- Job: lets a hand lift the loose filler lid of a laboratory chiller.
- Lid: stainless sheet 1 mm thick, with an opening of 85.3 x 31.3 mm, corner radius 3 mm. The lid lies flat and is held by nothing but its weight.
- Load: lid and this part together weigh about 0.2 kg, so 2 N.
- Room: 28 mm below the lid's top face, where the filler plug begins.
- The opening must stay closed, as liquid is splashed about, and the part must go in from above without tools and stay in.
- Wiped with water and alcohol; room temperature.
- 2,500 a year.

A closed dish fills the opening and gives the fingers something to press against. It is moulded in ABS, which is springy enough to snap in.

The body is 85 x 31 mm, so it has 0.15 mm of play on each side. A rim of 93 x 39 mm lies on the lid, covers the cut edge and stands 2 mm high. Under the sheet, two barbs 30 mm long on the long sides reach about 0.5 mm past the opening's edge. They slope out of the walls from about 5 mm depth, so the grip pushes in from above and then holds.

The pocket is 14 mm deep and 81.6 x 27.6 mm at its mouth, with a 2 mm floor and 1° of draft. It has no undercut to hook: the fingers spread against the walls. With friction of about 0.3, 2 N needs 2 / (2 x 0.3) = 3.3 N a side, which is easy.

The model, in FreeCAD:

```python
"""Grip."""

import math

import FreeCAD as App
import Part
from FreeCAD import Vector

WALL = 2.5
DRAFT = 1
ROOT_R = WALL / 2
SKIN = 1
GRIP_W = 93
GRIP_L = 39
GRIP_RIM = 4
GRIP_H = 14


def rounded_rectangle(width, length, radius, z):
    """A centred rectangular wire with rounded corners at this level."""
    x, y = width / 2, length / 2
    cx, cy = x - radius, y - radius
    up = Vector(0, 0, 1)
    return Part.Wire([
        Part.makeLine(Vector(-cx, -y, z), Vector(cx, -y, z)),
        Part.makeCircle(radius, Vector(cx, -cy, z), up, 270, 360),
        Part.makeLine(Vector(x, -cy, z), Vector(x, cy, z)),
        Part.makeCircle(radius, Vector(cx, cy, z), up, 0, 90),
        Part.makeLine(Vector(cx, y, z), Vector(-cx, y, z)),
        Part.makeCircle(radius, Vector(-cx, cy, z), up, 90, 180),
        Part.makeLine(Vector(-x, cy, z), Vector(-x, -cy, z)),
        Part.makeCircle(radius, Vector(-cx, -cy, z), up, 180, 270),
    ])


def tapered_block(width, length, radius, z, height, taper):
    """A rounded block that starts at z and narrows over its height (negative: down)."""
    inset = abs(height) * math.tan(math.radians(taper))
    start = rounded_rectangle(width, length, radius, z)
    end = rounded_rectangle(width - 2 * inset, length - 2 * inset, radius - inset, z + height)
    return Part.makeLoft([start, end], True, True)


def round_bottom(block, z, radius):
    """Fillet the edges of the block that lie at this level."""
    return block.makeFillet(radius, [e for e in block.Edges if abs(e.CenterOfMass.z - z) < 0.01])


w, l = GRIP_W - 2 * GRIP_RIM, GRIP_L - 2 * GRIP_RIM

rim = tapered_block(GRIP_W, GRIP_L, 2, 0, 2, 2)
body = tapered_block(w, l, 3.5, 0, -GRIP_H, DRAFT)
body = round_bottom(body, -GRIP_H, ROOT_R + 1.7)

# barbs that snap under the lid
barbs = Part.Face(Part.makePolygon([
    Vector(-15, -l / 2 - 0.7, -SKIN - 0.1),
    Vector(-15, -l / 2 + 0.5, -7),
    Vector(-15, l / 2 - 0.5, -7),
    Vector(-15, l / 2 + 0.7, -SKIN - 0.1),
    Vector(-15, -l / 2 - 0.7, -SKIN - 0.1),
])).extrude(Vector(30, 0, 0))

pocket = tapered_block(w - 3.4, l - 3.4, 2, 2, -GRIP_H, DRAFT)
pocket = round_bottom(pocket, 2 - GRIP_H, ROOT_R)

grip = rim.fuse(body).fuse(barbs).cut(pocket).removeSplitter()

result = grip
Part.show(result)
```
